One code camera looks up at the rack and another down at the floor, both on the vertical axis of a lifting robot. They sit back to back on a part that bridges a round opening, 130 across, in a steel plate.

From that axis: the steel plate has two M5 threads in its top face, at y ±76. Each camera is 58 square and 42 deep with its lens, weighs 0.2 kg, and has two ears with holes for M4, 76 apart. The ears are 3 thick. The lower camera hangs down through the opening. Either camera must come off without disturbing the other. Expect jolts from floor joints; the hall is dry. 300 a year.

The cameras share an axis, so one flat plate with a camera on each face is the shortest mount. It is laser-cut from 4 mm S235, tapped and zinc plated.

It is 170 long and so laps 20 over the opening at each end, with 5.5 holes for the two M5 screws. The width of 92 covers the ears and leaves the opening free on both sides.

Both cameras have their holes 76 apart. I turn one by 90° against the other, so four M4 threads lie on one circle of 76. Each camera's screws then come through 38 from the axis, beside the other camera's body, which ends at 29. Neither blocks the other, and each comes off alone. Four millimetres of steel gives more than five turns of M4 thread, ample for 0.2 kg.

The part in build123d (millimetres):

```python
"""Camera plate."""

import math
from build123d import *

CLEAR = {3: 3.4, 4: 4.5, 5: 5.5, 6: 6.6, 8: 9, 10: 11}  # clearance holes


def polar(r, angle, centre=(0, 0)):
    return centre[0] + r * math.cos(math.radians(angle)), centre[1] + r * math.sin(math.radians(angle))


def ring(r, count, start=0, centre=(0, 0)):
    return [polar(r, start + 360 * k / count, centre) for k in range(count)]


def pair(length, centre=(0, 0), angle=0):
    return ring(length / 2, 2, angle, centre)


BRIDGE_EYE, CAMERA_PLATE_T, CAMERA_PLATE_HOLES, CAMERA_EARS = 130, 4, pair(152, angle=90), 76


def hole_marks(d, places):
    """Circles for holes, taken out of the sketch that is open."""
    return [Pos(u, v) * Face(Wire.make_circle(d / 2)) for u, v in places]


with BuildPart() as plate:
    with BuildSketch():
        RectangleRounded(CAMERA_EARS + 16, BRIDGE_EYE + 40, 12)
        add(hole_marks(CLEAR[5], CAMERA_PLATE_HOLES) + hole_marks(4, ring(CAMERA_EARS / 2, 4)), mode=Mode.SUBTRACT)
    extrude(amount=CAMERA_PLATE_T)

result = plate.part
```
